- Hollow motor shaft of a robot joint; it drives a strain wave gear. Three joints a machine, 600 shafts a year.
- Datum: its gear end. Positions along the axis, in mm:
  - gear hub, bore 24 H6: 0 to 6
  - lip seal 25 × 32 × 4: 6.5 to 10.5
  - bearing 6805 (25 × 37 × 7): 11.5 to 18.5
  - magnet ring, bore 40, bonded: 23 to 45
  - second 6805: 48.6 to 55.6
  - brake hub, bore 24: 55.6 to 69.5
  - encoder ring, bore 24: 69.5 to 73
- Gear hub, brake hub and encoder ring each have a flat in the bore, 11.34 mm from the axis.
- A cable tube 18 mm across runs through the shaft at a different speed. A lip seal in the gear hub, just before the shaft's end, keeps grease out of the gap between them.
- Load: 2.9 N m peak, 2,400 rpm, up to 164 N of thrust from the gear: toward the encoder end when it slows the arm, toward the gear end when it drives it.
- Grease at the gear end.

Everything on this shaft must run true, so I turn it from C45 and grind both bearing seats, the lip seal's land and the gear's seat in one set-up. It is hardened under the lip seal, which would otherwise wear a groove.

The diameters fall away from the magnet seat in both directions, so each part slides on from its own end. A 1 mm flange stops the magnet ring, and shoulders of 27.5 mm stop the bearings' inner rings. The lip seal's land, from 6 to 11 mm, is 24.95 mm across, so the front bearing passes it with 0.05 mm to spare. If the bearing's press seat, 25.01 mm, ran on under the seal, the bearing would be forced over the land and could score it.

The bore is 19 mm, 0.5 mm clear of the cable tube all round. That leaves a wall of 2.5 mm at the gear end and 1.8 mm under the flat.

One flat at each end, 11.3 mm from the axis, carries the torque; a keyway would cut too deep into so thin a wall. The gear hub is pressed on with 0.03 mm of grip, which holds it when the gear pulls toward its own end. Its flat and the shaft's leave a slit of 0.04 mm, though, through which oil from the grease could creep into the bore and on to the brake. So the shaft's flat is degreased and thinly coated with anaerobic sealant before the hub is pressed on. About 2 mm³ fills the slit; much more would be pushed toward the lip seal. Whoever pulls the hub off must clean the flat and coat it again.

Thrust toward the encoder end pulls the shaft away from the front bearing's shoulder, so the 0.01 mm press fit there has to hold it: an estimated 450 N against 164 N.

The part in CadQuery (millimetres):

```python
"""Large rotor shaft. z = 0 is the joint's centre: the gear end, the brief's datum, lies at z = -13, and the encoder end at z = 60."""

import cadquery as cq

LEAD_IN = 0.5
SLIP = 0.04
BEARING_FIT = 0.01  # on the diameter: the grip of a pressed seat, the play of a sliding one
HUB_FIT = 0.03  # grip of the rotor shaft in the wave generator's H6 bore; it bears the gear's thrust

# along the axis
seat = -13
neck = -7  # the wave generator stops here on the rotor shaft
front = -1.5  # front rotor bearing
stack = 12
rear = 35.6  # rear rotor bearing
shaft_end = 60

d, width = 25, 7  # rotor bearings: bore, width
front_top = front + width
rear_top = rear + width
low, high = stack - 2, stack + 18 + 2

# diameters
hub = d + 2.5  # what bears on a rotor bearing's inner ring
hole = 18 + 1
end = d - 1 - SLIP
bearing_seat = d + BEARING_FIT
magnet = 40 - SLIP
nose = d - 1 + HUB_FIT  # the wave generator is pressed on here
land = d - 0.05  # under the shaft seal; the front bearing passes it freely

flat = d / 2 - 1.2  # from the axis to the flats of the rotor shaft

# corners of the turned section: (diameter, z)
corners = [
    (hole, shaft_end),
    (end - 2 * LEAD_IN, shaft_end),
    (end, shaft_end - LEAD_IN),
    (end, rear_top),
    (bearing_seat - 2 * 0.3, rear_top),
    (bearing_seat, rear_top - 0.3),
    (bearing_seat, rear),
    (hub, rear),
    (hub, high),
    (magnet - 2 * LEAD_IN, high),
    (magnet, high - LEAD_IN),
    (magnet, low),
    (magnet + 3, low),
    (magnet + 3, low - 1),
    (hub, low - 1),
    (hub, front_top),
    (bearing_seat, front_top),
    (bearing_seat, front - 0.5),
    (land, front - 0.5),
    (land, neck + 0.2),
    (land - 2 * 0.2, neck),
    (nose, neck),
    (nose, seat + LEAD_IN),
    (nose - 2 * LEAD_IN, seat),
    (hole, seat),
]

shaft = (
    cq.Workplane("XZ")
    .polyline([(dia / 2, z) for dia, z in corners])
    .close()
    .revolve(360, (0, 0, 0), (0, 1, 0))
)

# they drive the wave generator, the brake's hub and the encoder ring; the first is coated with sealant
for bottom, top in [(seat, neck), (rear_top, shaft_end)]:
    shaft = shaft.cut(
        cq.Workplane("XY", origin=(flat + 2, 0, bottom))
        .box(4, hub, top - bottom, centered=(True, True, False))
    )

result = shaft
```
